This is the first shaft in a small three-stage gearbox. It takes the motor's torque from one gear wheel and passes it to the next. Positions run along the shaft from the gearbox's right face.

- Bearings: 3 mm bore, at 1 to 4 mm and 18.5 to 21.5 mm. The shaft must slide into them by hand.
- Driving wheel: 5 mm bore, at 4.5 to 7.5 mm, fixed to the shaft for good.
- Driven wheel: 41 teeth, module 0.6, 20°, profile shift -0.3, at 8 to 12 mm, 15.9 mm from this shaft's axis.

At stall the shaft carries 0.36 N m; it turns at up to 3,300 rpm, in grease. Each car has two such gearboxes, so 300 shafts a year.

The centre distance fixes the pinion: 2 x 15.9/0.6 - 41 = 12 teeth. A shift of +0.3 balances the wheel's and just keeps so few teeth from being undercut. The root is then only 6.06 mm across, too thin for a separate pinion on a 5 mm seat, so shaft and teeth are one piece.

The blank is turned from 16MnCr5, knurled, hobbed, case-hardened and ground. The wheel's seat is 5.03 mm, for a press fit on the knurl, and lies below the tooth root, so the hob passes over it. The pinion's end face is the stop for the wheel. The teeth run from 7.5 to 12.4 mm and overlap the driven wheel at both sides.

The tooth force is 360/3.6 = 100 N, or 106 N with its radial part. It bends the 4 mm land beside the pinion with about 55 MPa. The journals are 2.99 mm and slide in.

CAD program (CadQuery, mm):

```python
"""Input shaft."""

from math import acos, cos, degrees, dist, pi, radians, sin, tan
import cadquery as cq


def polar(centre, radius, angle):
    return (centre[0] + radius * cos(radians(angle)), centre[1] + radius * sin(radians(angle)))


PLAY = 0.05
PRESS = 0.03
GEAR_BEARING = (3, 8, 3)
SLIP = 0.01
SPUR, INPUT_PINION = (0.5, 52, 0, 4.5, 7.5), (0.6, 12, 0.3, 7.5, 12.4)
PRESSURE_ANGLE, BACKLASH = 20, 0.05
WALL, CASE_W = 4, 18.5
SPUR_SEAT = 5
SHOULDER = 1


def tip_d(gear):
    return gear[0] * (gear[1] + 2 + 2 * gear[2])


def journals(near, lands, far):
    """A shaft that fills the case, with a journal for the bearing in the near wall and one for that in the far wall."""
    return [(near[0] - SLIP, WALL - near[2], WALL + PLAY), *lands, (far[0] - SLIP, CASE_W - PLAY, CASE_W + far[2])]


def gear_shaft(seat_d, wheel, pinion, far):
    """The wheel's seat is knurled."""
    return journals(GEAR_BEARING, [(GEAR_BEARING[0] + SHOULDER, WALL + PLAY, wheel[3]), (seat_d + PRESS, wheel[3], pinion[3]), (tip_d(pinion), pinion[3], pinion[4]),
                                   (far[0] + SHOULDER, pinion[4], CASE_W - PLAY)], far)


INPUT_SHAFT = gear_shaft(SPUR_SEAT, SPUR, INPUT_PINION, GEAR_BEARING)
AXLE = (0, 0)


def contour(lands, edge):
    """The (radius, z) corners of a row of lands, with the edges that stand out chamfered."""
    points = []
    for k, (d, z0, z1) in enumerate(lands):
        for z, way, other in ((z0, 1, lands[k - 1] if k else None), (z1, -1, lands[k + 1] if k + 1 < len(lands) else None)):
            step = 2 * edge if other is None else (d - other[0]) / 2
            c = min(edge, step / 2, (z1 - z0) / 4) if other is None or step > 0.3 else 0
            points += [(d / 2 - c, z), (d / 2, z + way * c)][::way]
    return [p for k, p in enumerate(points) if not k or dist(p, points[k - 1]) > 1e-6]


def turned(lands, edge):
    """A turned piece, revolved about z from half its section."""
    outer = contour(lands, edge)
    section = [(0, outer[0][1]), *outer, (0, outer[-1][1])]
    return cq.Workplane("XZ").polyline(section).close().revolve(360, (0, 0, 0), (0, 1, 0))


def teeth(gear):
    """An involute gear with a tooth on +x."""
    module, count, shift, z0, z1 = gear
    angle, pitch = radians(PRESSURE_ANGLE), module * count / 2
    base, tip, root = pitch * cos(angle), tip_d(gear) / 2, pitch - module * (1.25 - shift)
    foot = max(base, root)
    middle = (foot + tip) / 2

    def half(r):
        roll = acos(min(base / r, 1))
        return degrees((module * (pi / 2 + 2 * shift * tan(angle)) - BACKLASH) / (2 * pitch) + tan(angle) - angle - tan(roll) + roll)

    def p(r, way, tooth):
        return polar(AXLE, r, 360 * tooth / count + way * half(r))

    outline = cq.Workplane("XY", origin=(0, 0, z0)).moveTo(*p(root, -1, 0))
    for k in range(count):
        if k:
            outline = outline.lineTo(*p(root, -1, k))
        if foot > root:
            outline = outline.lineTo(*p(foot, -1, k))
        outline = (
            outline.threePointArc(p(middle, -1, k), p(tip, -1, k))
            .lineTo(*p(tip, 1, k))
            .threePointArc(p(middle, 1, k), p(foot, 1, k))
        )
        if foot > root:
            outline = outline.lineTo(*p(root, 1, k))
    return outline.close().extrude(z1 - z0)


def tooth_gaps(gear):
    blank = cq.Workplane("XY", origin=(0, 0, gear[3])).circle(tip_d(gear) / 2 + 1).extrude(gear[4] - gear[3])
    return blank.cut(teeth(gear))


result = turned(INPUT_SHAFT, edge=0.2).cut(tooth_gaps(INPUT_PINION))
```
